- Lower half of a toy robot's left shin, under the truck's deck. It carries two wheels, knee and ankle.
- Datum: truck centreline, nose, floor (x left, y rearward, z up).
- Deck above: rim z 24; two 4.6 mm bosses at x 14, y 101.5 and 118.5, end at z 23 with 1.9 mm pilots for 2.3 x 8 screws.
- Knee: thigh eye 9.0 mm wide at x 14, 2 x 14 mm pin, y 88.7, z 17.
- Wheels: axles y 95 and 120, z 11; hubs x 26.6 to 29.7, inner faces x 22.5; 2 mm pins, 8 mm under the head.
- Foot: 4.6 mm slot round a 2 mm pin at y 133, z 14.2. Its heel folds under at z 9.9, with two ribs standing above it, 3.9 to 5.7 mm either side of x 14.
- Inner side: a 5 mm accessory port at y 110, z 15.5. The stowed blaster, pegged into the right calf's port, lies between the calves at x -3.8 to 1.4.
- 68 N up on a wheel.
- 200,000 yearly.

Everything in the lower leg hangs on this box, so it is one ABS moulding: x 6.5 to 21.5, 1.5 mm walls, open at the top where the deck closes it. Side slides form the stub axles and cross holes.

**Wheels.** Each stub is 4.8 mm across at its tip, x 26.45, which gives the hub 0.3 mm end play. The blind 1.97 mm hole ends at x 21.85, so the pin sets itself. With 68 N at the tread's middle, 5.5 mm from the wall, bending is 374 / 12 = 31 MPa. The wall's flexing raises the estimate to about 41, with no reserve, so it is tested early.

**Heel slots.** The ribs need two slots in the floor. They are roofed, which ties the axle-carrying wall back to the floor.

**Knee.** The pin presses into both side walls, and the slot's cheeks are 9.1 mm apart.

**Ankle.** A 4.4 mm eye grips its pin on a short 1.9 mm land.

**Deck.** The bosses locate in 4.8 mm sockets, and the screws enter from below in 5.3 mm wells.

CAD program (CadQuery, mm):

```python
"""Calf left."""

import math
import cadquery as cq

WALL = 1.5
DRAFT, FINE = 1, 0.6  # degrees: on the stub axles; on the other drafted faces
LEAD = 0.3
PLAY = 0.1
GAP = 0.2
SHORT_PIN = 8
KNURL_HOLE = 1.97
BOSS_D = 4.6
CLEAR_D = 2.5
SINK_D = 5.2
PORT_D = 5  # the 5 mm accessory port of action figures
EYE_D, EYE_LAND, EYE_RELIEF_D = 1.9, 1.5, 2.1  # ankle: a short land of the eye is tight on the pin
WHEEL_R, WHEEL_X, AXLES = 11, 22.5, (95, 120)
LEG_X = 14
KNEE_Y, KNEE_Z, ANKLE_Y, ANKLE_Z = 88.7, 17, 133, 14.2
SIDE = 31.5
KNEE_CHEEK = 4.55
KNEE_THRUST_D = 6.4
DECK_Z = 24
SHIN_SCREWS = (101.5, 118.5)
CALF_X, CALF = (6.5, 21.5), [(85.3, 24), (85.4, 16), (88.3, 11.7), (92, 10.1), (125.5, 10.1), (128, 11.1), (128, 24)]  # underside
CALF_CORNER_R = 3.3  # at the second point
CALF_END, KNEE_SLOT_Y, ANKLE_HALF, ANKLE_R, CALF_PORT = 127.5, 94, 2.2, 3, (110, 15.5)
CALF_PLAN = [(CALF_X[0] - 1, 80), (CALF_X[1] + 1, 80), (CALF_X[1] + 1, CALF_END - 0.15), (LEG_X, CALF_END), (CALF_X[0] - 1, CALF_END - 0.15)]
CALF_LEDGE, CALF_LEDGE_X = (100.5, 111, 10.1, 11.3), 2.2  # mirrors the right calf's ledge, on which the stowed blaster lies; this one ends 0.8 mm beside it
HEEL_RIB, HEEL_RIB_X = [(-20, -5), (-19, -3.4), (-12.5, -1), (-4, 0.6), (-4, -5)], (3.9, 5.7)  # two; they fold into roofed slots of the calf
HUB_X = (4.1, 7.2)
WHEEL_PLAY = 0.15
STUB_ROOT_X = 20.5  # a stub axle begins here, clear of the folded heel
WHEEL_PIN_X = WHEEL_X + HUB_X[1] + WHEEL_PLAY  # under the pin's head


def lean(depth, draft=FINE):
    return abs(depth) * math.tan(math.radians(draft))


def pad(plane, start, end, u0, u1, v0, v1, draft=FINE):
    """A block from start to end; its sides lean inward on the way."""
    by = 2 * lean(end - start, draft)
    return (
        cq.Workplane(plane)
        .workplane(offset=start)
        .center((u0 + u1) / 2, (v0 + v1) / 2)
        .rect(u1 - u0, v1 - v0)
        .workplane(offset=end - start)
        .rect(u1 - u0 - by, v1 - v0 - by)
        .loft(ruled=True)
    )


def turn_x(y, z, profile):
    """Revolves (x, radius) about the line along x through (y, z)."""
    return cq.Workplane("XZ", origin=(0, y, z)).polyline(profile).close().revolve(360, (0, 0, 0), (1, 0, 0))


def turn_z(x, y, profile):
    """Revolves (radius, z) about the line along z through (x, y)."""
    return cq.Workplane("XZ", origin=(x, y, 0)).polyline(profile).close().revolve(360, (0, 0, 0), (0, 1, 0))


def hole(y, z, mouth, floor, d):
    """A round hole along x with a lead-in chamfer at its mouth."""
    lead_end = mouth + math.copysign(LEAD, floor - mouth)
    return turn_x(y, z, [(mouth, 0), (mouth, d / 2 + LEAD), (lead_end, d / 2), (floor, d / 2), (floor, 0)])


def tight_eye():
    """The eye of a pinned hinge: a wider bore leads from each end to the land that grips the pin."""
    side = [
        (EYE_LAND / 2, EYE_D / 2),
        (EYE_LAND / 2 + LEAD, EYE_RELIEF_D / 2),
        (ANKLE_HALF - LEAD, EYE_RELIEF_D / 2),
        (ANKLE_HALF, EYE_RELIEF_D / 2 + LEAD),
        (ANKLE_HALF, 0),
    ]
    profile = side + [(-x, r) for x, r in reversed(side)]
    return turn_x(ANKLE_Y, ANKLE_Z, [(LEG_X + x, r) for x, r in profile])


def heel_slots(wall=0):
    """Room in the calf's floor and end for the ribs of the folded heel, grown by wall."""
    x0, x1 = HEEL_RIB_X[0] - GAP - wall, HEEL_RIB_X[1] + GAP + wall
    y0 = ANKLE_Y + HEEL_RIB[0][0] - GAP - wall
    roof = ANKLE_Z + HEEL_RIB[3][1] + GAP + wall
    rib = (
        cq.Workplane("YZ")
        .polyline([(ANKLE_Y + y, ANKLE_Z + z) for y, z in HEEL_RIB])
        .close()
        .offset2D(GAP + PLAY + wall, "intersection")
        .extrude(SIDE)
    )
    slot = pad("XY", roof, CALF[3][1] - 1, LEG_X + x0, LEG_X + x1, y0, CALF_END + 0.5, draft=-FINE).intersect(rib)
    return slot.mirror("YZ", (LEG_X, 0, 0), union=True)


def calf_room(wall):
    outline = (
        cq.Workplane("YZ")
        .polyline([(y, z + 5 * (z == DECK_Z)) for y, z in CALF])
        .close()
        .offset2D(-wall, "intersection")
        .extrude(SIDE)
    )
    return (
        pad("XY", DECK_Z + 0.01, CALF[3][1] + wall, CALF_X[0] + wall, CALF_X[1] - wall, KNEE_SLOT_Y - 2, CALF_END - wall)
        .intersect(outline)
        .cut(heel_slots(wall))  # their roofs tie the side walls, and so the rear axle, to the floor
    )


def make_calf_left():
    """Under the shin: it carries the knee pin, two wheels and the ankle's eye."""
    (x0, x1), top, bottom = CALF_X, DECK_Z, CALF[3][1]
    calf = (
        cq.Workplane("YZ", origin=(x0, 0, 0))
        .polyline(CALF)
        .close()
        .extrude(x1 - x0)
        .edges(cq.selectors.NearestToPointSelector((LEG_X, *CALF[1])))
        .fillet(CALF_CORNER_R)
        .intersect(cq.Workplane("XY").polyline(CALF_PLAN).close().extrude(30))
        .cut(calf_room(WALL))
    )

    half = KNEE_CHEEK + lean(top + 1 - KNEE_Z + KNEE_THRUST_D / 2)
    knee_slot = pad("XY", top + 1, 6, LEG_X - half, LEG_X + half, 80, KNEE_SLOT_Y)
    calf = calf.cut(knee_slot).cut(heel_slots())

    ankle = (
        cq.Workplane("YZ", origin=(LEG_X - ANKLE_HALF, 0, 0))
        .moveTo(CALF_END - 1, ANKLE_Z + ANKLE_R)
        .lineTo(CALF_END - 1, ANKLE_Z - ANKLE_R)
        .lineTo(ANKLE_Y, ANKLE_Z - ANKLE_R)
        .threePointArc((ANKLE_Y + ANKLE_R, ANKLE_Z), (ANKLE_Y, ANKLE_Z + ANKLE_R))
        .close()
        .extrude(2 * ANKLE_HALF)
    )
    calf = calf.union(ankle)

    for y in SHIN_SCREWS:
        root, seat = bottom + 1, top - 1 - WALL
        post_r, sink_r = SINK_D / 2 + 1, (SINK_D + 0.1) / 2
        post = turn_z(LEG_X, y, [(0, root), (post_r + lean(top - root), root), (post_r, top), (0, top)])
        bore = turn_z(LEG_X, y, [
            (0, bottom),
            (sink_r, bottom),
            (sink_r - lean(seat - bottom), seat),
            (CLEAR_D / 2, seat),
            (CLEAR_D / 2, top - 1),
            (BOSS_D / 2 + PLAY, top - 1),
            (BOSS_D / 2 + PLAY, top),
            (0, top),
        ])
        calf = calf.union(post).cut(bore)

    calf = (
        calf.union(pad("YZ", x0, CALF_LEDGE_X, *CALF_LEDGE))
        .cut(hole(*CALF_PORT, x0, x0 + 2, PORT_D))
        .cut(hole(KNEE_Y, KNEE_Z, x0, x1, KNURL_HOLE))
        .cut(tight_eye())
    )

    # The boss that a wheel's pin is pressed into; the pin stops on the hole's floor, which sets the wheel's end play.
    tip, r = WHEEL_X + HUB_X[0] - WHEEL_PLAY, (BOSS_D + 0.2) / 2
    for y in AXLES:
        stub = turn_x(y, WHEEL_R, [(STUB_ROOT_X, 0), (STUB_ROOT_X, r + lean(tip - STUB_ROOT_X, DRAFT)), (tip, r), (tip, 0)])
        calf = calf.union(stub).cut(hole(y, WHEEL_R, tip, WHEEL_PIN_X - SHORT_PIN, KNURL_HOLE))
    return calf


result = make_calf_left()
```
